Pressed into an aluminium carriage 24 mm thick, in a 16 mm bore, this part slides on a hardened 12 mm rod and keeps the carriage from tilting. The carriage's outer face meets a stop collar at the start of the stroke; the second collar, 22 mm in diameter, then stands 146 mm from that face along the rod and must stop this part after exactly 101.6 mm, with up to 360 N. A 72 N air load acts 48 mm from the drive screw, and the carried tube lies 48 mm from the rod and may shift 0.5 mm at most along its axis; beside the carriage's inner face, a nut leaves 13.5 mm of radius round the rod; the drive works in air, is baked at 230 °C, and 40 a year are required.

The stroke sets the length: 146 - 101.6 = 44.4 mm, so the bush's own end is the stop. That length also helps against tilting. The air load's moment gives 72 x 48 / 44.4 = 78 N at each end; a bush only as long as the carriage is thick would take 144 N and nearly double the friction.

It is turned from tin bronze, which runs well on hardened steel. Seat, shoulder and bore are cut in one chucking, to be concentric. The 12.08 mm bore allows for some closing when the bush is pressed in. Even with all 0.08 mm left, tilt moves the tube by only 0.08 / 44.4 x 48 = 0.09 mm.

The seat is 16.05 mm. Aluminium grows about 0.02 mm more than bronze across it in the bake, so the press fit still holds. Past the carriage the bush steps up to 20 mm, and this shoulder carries the stop's 360 N instead of the press fit.

The model, in build123d:

```python
"""Guide bush."""

from build123d import *

POCKETS, POCKET_PITCH = 5, 25.4
STROKE = (POCKETS - 1) * POCKET_PITCH
PLATE_T = 9.5
BAR_L = 179
ROD_D = 12
CARRIAGE_X = 26
CARRIAGE_T = 24
BUSH_D = 16
SHOULDER_D = 20
ROD_PLAY = 0.08
GRIP = 0.05
COLLAR_L = CARRIAGE_X - PLATE_T  # each stop collar backs on a plate
BUSH_L = BAR_L - 2 * COLLAR_L - STROKE
BASE = (Align.CENTER, Align.CENTER, Align.MIN)


def drill(table):
    for h in table:
        with Locations(*[Plane(origin=p, z_dir=h.way) for p in h.places]):
            Cylinder(h.d / 2, h.depth, align=BASE, mode=Mode.SUBTRACT)
            if h.core_depth > h.depth:
                Cylinder(h.core / 2, h.core_depth, align=BASE, mode=Mode.SUBTRACT)
            if h.kind == "blind":  # the drill's point
                with Locations((0, 0, h.depth)):
                    Cone(h.d / 2, 0, 0.3 * h.d, align=BASE, mode=Mode.SUBTRACT)
            if h.sink:
                Cone(h.sink / 2, h.d / 2, (h.sink - h.d) / 2, align=BASE, mode=Mode.SUBTRACT)


def sleeve(d, bore, length, edge=0.4):
    return [(bore / 2, 0), (d / 2 - edge, 0), (d / 2, edge), (d / 2, length - edge), (d / 2 - edge, length), (bore / 2, length)]


GUIDE_BUSH = [*sleeve(BUSH_D + GRIP, ROD_D + ROD_PLAY, BUSH_L)[:3], ((BUSH_D + GRIP) / 2, CARRIAGE_T),
              (SHOULDER_D / 2, CARRIAGE_T), *sleeve(SHOULDER_D, ROD_D + ROD_PLAY, BUSH_L)[3:]]
profile = GUIDE_BUSH
table = ()

with BuildPart() as part:
    with BuildSketch(Plane.XZ):
        Polygon(*profile, align=None)
    revolve(axis=Axis.Z)
    drill(table)

result = part.part
```
